Requirements for the piece that keeps a robot car's two side plates square to each other and to the deck above them. Each car has two such pairs; 600 pieces a year.

Datum: the deck's underside, midway between the plates.

- Side plates: 3 mm thick, inner faces 19 mm apart. Each has an upright slot 10.3 x 3.3 mm, centred 11 mm down.
- The outer plate also has a 3.4 mm hole 23 mm down, for an M3 x 10 screw from outside.
- Deck: 3 mm thick, with a slot 7.3 mm across and 3.3 mm front to back at the datum.
- The side plates are 30 mm deep here.
- Further back, the rear motor's two screws clamp both plates onto its gearbox, which is 19 mm wide too.
- Beside the piece, each plate has its own 20 mm tab in the deck, and an M3 screw 25 mm further forward pulls it up to the deck.
- Tyre grip pushes the pair sideways with up to 6 N at the floor, 127 mm below the deck.
- Pupils assemble it without glue, in dry rooms.

All three slots take a 3 mm sheet, so I laser-cut the piece from 3 mm MDF. The body is 19 mm wide, and its straight sides set the gap between the plates.

It is 30 mm tall, the full depth of the side plates, because height is what resists leaning. 6 N x 127 mm is about 760 N mm; over 30 mm that is a couple of some 25 N on the edges.

A 7 mm tab enters the deck and a 10 mm ear enters each plate. They are 0.3 mm smaller than their slots and have 0.5 mm chamfers to find them.

A T-slot in one side holds an M3 nut, 4 mm from the edge, for the outer plate's screw. It sits 23 mm down, below the ear. The screw pulls that plate against the piece; the ear, without glue, only stops it shifting up, down, forward or back. The inner plate has no screw here: its own tab and screw in the deck, just above, keep it on its 3 mm ear, and the motor's screws stop it swinging out lower down.

CAD program (build123d, mm):

```python
"""Cross spacer. Squares the two side plates under the deck.

Drawn flat: y is up, from the deck's underside, and x runs toward the outer plate, from midway between the plates.
"""

from build123d import *

SHEET = 3
TAB_LEAD = 0.5
M3_HOLE = 3.4  # ISO 273 medium
NUT_POCKET = (5.8, 2.7)  # ISO 4032 M3
NUT_SEAT = 4  # from a plate's edge to the nut
T_SLOT_DEPTH = 8.5
LEG_GAP = 19
SPACER_TAB = 7
BEAM_DEPTH = 30
SPACER_EAR, SPACER_EAR_DROP, SPACER_SCREW_DROP = 10, 11, 23
SIDES = {"left": -1, "right": 1}


def tab(width):
    """A tab that stands on the x axis, with lead-in chamfers."""
    with BuildSketch() as sketch:
        Rectangle(width, SHEET, align=(Align.CENTER, Align.MIN))
        chamfer(sketch.vertices().group_by(Axis.Y)[-1], TAB_LEAD)
    return sketch.sketch


def t_slot():
    """The channel of an M3 screw and the pocket of its nut, below an edge on the x axis."""
    with BuildSketch() as sketch:
        Rectangle(M3_HOLE, T_SLOT_DEPTH, align=(Align.CENTER, Align.MAX))
        with Locations((0, -NUT_SEAT)):
            Rectangle(*NUT_POCKET, align=(Align.CENTER, Align.MAX))
    return sketch.sketch


with BuildPart() as spacer:
    with BuildSketch():
        Rectangle(LEG_GAP, BEAM_DEPTH, align=(Align.CENTER, Align.MAX))
        add(tab(SPACER_TAB))
        for side in SIDES.values():
            with Locations((side * LEG_GAP / 2, -SPACER_EAR_DROP)):
                add(tab(SPACER_EAR), rotation=-90 * side)
        with Locations((LEG_GAP / 2, -SPACER_SCREW_DROP)):
            add(t_slot(), rotation=-90, mode=Mode.SUBTRACT)
    extrude(amount=SHEET)

result = spacer.part
```
